- Covers a bolt conveyor, to keep hands off its cleated steel belt (0.09 m/s).
- Datum: the knee, where the centre lines of the level lower run and the 47° incline meet. The incline is 1,806 long to the crest; a level top run follows.
- Cover needed from 1,235 before the knee, just past the loading chute, to 353 past the crest. The belt's open lower end lies under a platform, 860 in from its edge; the space below the platform is open and 1,120 high.
- Centre-line bends have a radius of 200. Belt plates reach 42 above the centre line, cleats 62. Bolt heads are up to 22 across.
- The trough's side plates are 314.5 apart inside and end 95 above the centre line.
- Six lugs with M5 threads have their faces 92.7 above the centre line, 147.7 either side of the middle: 1,085 before the knee, 470 up the incline, 218 past the crest. They stand on a track bar along each side plate, whose top is 69.7 above the centre line.
- Must come off for cleaning. Oily bolts; 20 a year.

This is a guard that carries little, so one strip of 2.28 mm S235 sheet is enough. Lying on the lugs, it ends flush with the side plates. It clears the cleats by 92.7 − 62.1 = 30.6 mm and the belt plates by 50.6 mm, so a 22 mm head lying on the plates passes under it.

Those are the gaps at the lugs. Between them the strip sags: on the 1.25 m of straight from the incline's lugs to the crest's bend its own weight would bend it by 4 mm with both ends held stiffly, and by 18 mm with both free to turn. After 92.7 − 69.7 = 23 mm its edges rest on the track bars, as they do under a leaning hand. That still leaves 69.7 − 62.1 = 7.6 mm over the cleats and 27.6 mm over the belt plates, so the head still passes.

The cover does nothing for the belt's open lower end. With 1,120 mm of height under the platform, anyone who stoops can reach 860 mm in and touch the moving belt. Before the belt runs, the open sides under the platform must be closed with screwed-on panels, which the model still lacks.

The strip is about 3.4 m long when flat. It is rolled, not folded, at the knee and crest, with radii of 105 and 295 mm on its upper face. That keeps the gap to the belt even round both bends.

A long rolled part never lands exactly on three pairs of threads. Its six holes are therefore slots 5.5 mm wide, which allow 2 mm either way along the run.

The strip is 311.5 mm wide, which leaves 1.5 mm a side to lift it out for cleaning. At 314.5 mm, the full distance between the side plates, it would have no side gap and would bind, as paint makes it wider still. Paint finishes it.

The part in FreeCAD (millimetres):

```python
"""Trough cover. The knee, the brief's datum, lies at x = 1265, z = 174.24; y = 0 is the middle of the belt, and z points up."""

import math
import FreeCAD as App
import Part
from FreeCAD import Vector

SHEET, TREAD, PLATE = 2.28, 3.04, 4.76
TROUGH_W = 324
TROUGH_H = 190
TROUGH_FOOT = 76.2
INCLINE = 47
TAIL, HEAD = (-420, TREAD + TROUGH_FOOT + TROUGH_H / 2), (2735, 1495)
KNEE = (1265, TAIL[1])
CREST = (KNEE[0] + (HEAD[1] - TAIL[1]) / math.tan(math.radians(INCLINE)), HEAD[1])


def polar(r, angle, about=(0, 0)):
    return about[0] + r * math.cos(math.radians(angle)), about[1] + r * math.sin(math.radians(angle))


def bearing_of(a, b):
    return math.degrees(math.atan2(b[1] - a[1], b[0] - a[0]))


def path(corners, y):
    """A closed wire across Y, through corners (x, z, radius)."""
    runs = []
    for k, (x, z, r) in enumerate(corners):
        p = (x, z)
        if r:
            back, on = bearing_of(p, corners[k - 1]), bearing_of(p, corners[(k + 1) % len(corners)])
            half = ((on - back + 180) % 360 - 180) / 2
            leg = r / abs(math.tan(math.radians(half)))
            run = [polar(leg, back, p), polar(math.hypot(leg, r) - r, back + half, p), polar(leg, on, p)]
        else:
            run = [p]
        runs.append([Vector(u, y, v) for u, v in run])
    edges = []
    for k, run in enumerate(runs):
        edges.append(Part.LineSegment(runs[k - 1][-1], run[0]).toShape())
        if len(run) == 3:
            edges.append(Part.Arc(*run).toShape())
    return Part.Wire(edges)


def beside(line, gap, radius=0):
    """The corners of a line that runs gap to the left of another, whose bends have that radius."""
    corners = []
    for k, p in enumerate(line):
        come = bearing_of(line[k - 1], p) if k else bearing_of(p, line[1])
        turn = (bearing_of(p, line[k + 1]) - come + 180) % 360 - 180 if k + 1 < len(line) else 0
        r = radius - math.copysign(1, turn) * gap if abs(turn) > 1e-6 else 0
        corners.append((*polar(gap / math.cos(math.radians(turn / 2)), come + turn / 2 + 90, p), r))
    return corners


def slot(length, d, z, height):
    """A slot along X, with that length between the centres of its ends."""
    a, r = length / 2, d / 2
    wire = Part.Wire([
        Part.LineSegment(Vector(-a, -r, z), Vector(a, -r, z)).toShape(),
        Part.Arc(Vector(a, -r, z), Vector(a + r, 0, z), Vector(a, r, z)).toShape(),
        Part.LineSegment(Vector(a, r, z), Vector(-a, r, z)).toShape(),
        Part.Arc(Vector(-a, r, z), Vector(-a - r, 0, z), Vector(-a, -r, z)).toShape(),
    ])
    return Part.Face(wire).extrude(Vector(0, 0, height))


TROUGH_IN = TROUGH_W / 2 - PLATE
TROUGH_BEND = 200
TRACK_BAR = 19.05
COVER_X = 30  # the cover begins at the part chute; the open belt before it can be reached by stooping under the platform
COVER_LUGS = [((COVER_X + 150, TAIL[1]), 0), (polar(470, INCLINE, KNEE), INCLINE), ((HEAD[0] - 20, HEAD[1]), 0)]
COVER_HOLE = 5.5  # clears an M5 screw
COVER_SLOT = 2  # the cover's slots let it lie so far off either way
COVER_GAP = 1.5  # at each side plate, so that the painted cover lifts out

line = [(COVER_X, TAIL[1]), KNEE, CREST, (HEAD[0] + 115, HEAD[1])]
corners = beside(line, TROUGH_H / 2 - SHEET, TROUGH_BEND) + beside(line, TROUGH_H / 2, TROUGH_BEND)[::-1]
cover = Part.Face(path(corners, COVER_GAP - TROUGH_IN)).extrude(Vector(0, 2 * (TROUGH_IN - COVER_GAP), 0))

cutter = slot(2 * COVER_SLOT, COVER_HOLE, -2 * SHEET, 3 * SHEET)
slots = []
for (x, z), slope in COVER_LUGS:
    lug = App.Placement(Vector(x, 0, z), App.Rotation(Vector(0, 1, 0), -slope))
    for y in (-(TROUGH_IN - TRACK_BAR / 2), TROUGH_IN - TRACK_BAR / 2):
        place = lug * App.Placement(Vector(0, y, TROUGH_H / 2), App.Rotation())
        slots.append(cutter.transformed(place.toMatrix()))

result = cover.cut(slots)
Part.show(result)
```
